**The task:** insulate a copper terminal bar from the coil it stands against.

- The bar is 20 x 4 mm and upright. Its near face is 1 mm outside the coil's flat back, and its centre is 17 mm from the coil's middle.
- The coil's back is flat only up to 16.5 mm from the middle. Beyond that it curves away at 24 mm radius, so the bar's outer half has nothing behind it.
- Datum for height: the coil's foot. The turns reach 87 mm, the outer tape 89 mm, and the bar starts to bend away at 99 mm. Below the foot the bar must stay bare for its braze.
- Tape is pulled tight over bar and coil. A cable tug of 150 N also works the bar against the coil.
- Between bar and turns: 13.9 V in service, more in a surge. Class H, varnished.
- 12,000 a year.

Wrapped aramid paper follows the bar, stands class H heat and soaks up varnish, which later bonds bar, coil and tape into one body.

The wrap is 1 mm thick over the bar's outer face and edges, with rounded outer corners so the tight tape is not cut. Behind the flat half it fills the 1 mm space exactly.

The outer half needs more. At the bar's outer edge, 27 mm from the middle, the coil has curved back and the space is 3.4 mm. The paper is folded under there until it fills the curve. Without that bed, the tape and any tug on the cable would rock the bar over the start of the corner.

The paper is 99 mm high, from the coil's foot to the start of the bend. It passes every turn and shows 10 mm above the tape, which keeps the bare copper away from the coil's edge.

The part in build123d (millimetres):

```python
"""Tab paper. Covers the root over the whole height of the winding, and is folded under its outer edge to bed it on the corner."""

from build123d import *

COIL_W, COIL_D, COIL_R = 81, 83, 24
COIL_H = 87
PAPER_T, PAPER_L = 1, COIL_H + 12  # round each tab's root
TAB_W = 20
TAB_T = 4
TAB_X, TAB_Y = 17, COIL_D / 2 + PAPER_T
ON_END = (Align.CENTER, Align.MIN)


def coil_outline(grow=0):
    with BuildSketch() as outline:
        RectangleRounded(COIL_W + 2 * grow, COIL_D + 2 * grow, COIL_R + grow)
    return outline.sketch


with BuildPart() as paper:
    with BuildSketch():
        with Locations((TAB_X, TAB_Y)):
            RectangleRounded(TAB_W + 2 * PAPER_T, 2 * (TAB_T + PAPER_T), PAPER_T)
            Rectangle(TAB_W, TAB_T, align=ON_END, mode=Mode.SUBTRACT)
        add(coil_outline(), mode=Mode.SUBTRACT)
    extrude(amount=PAPER_L)

result = paper.part
```
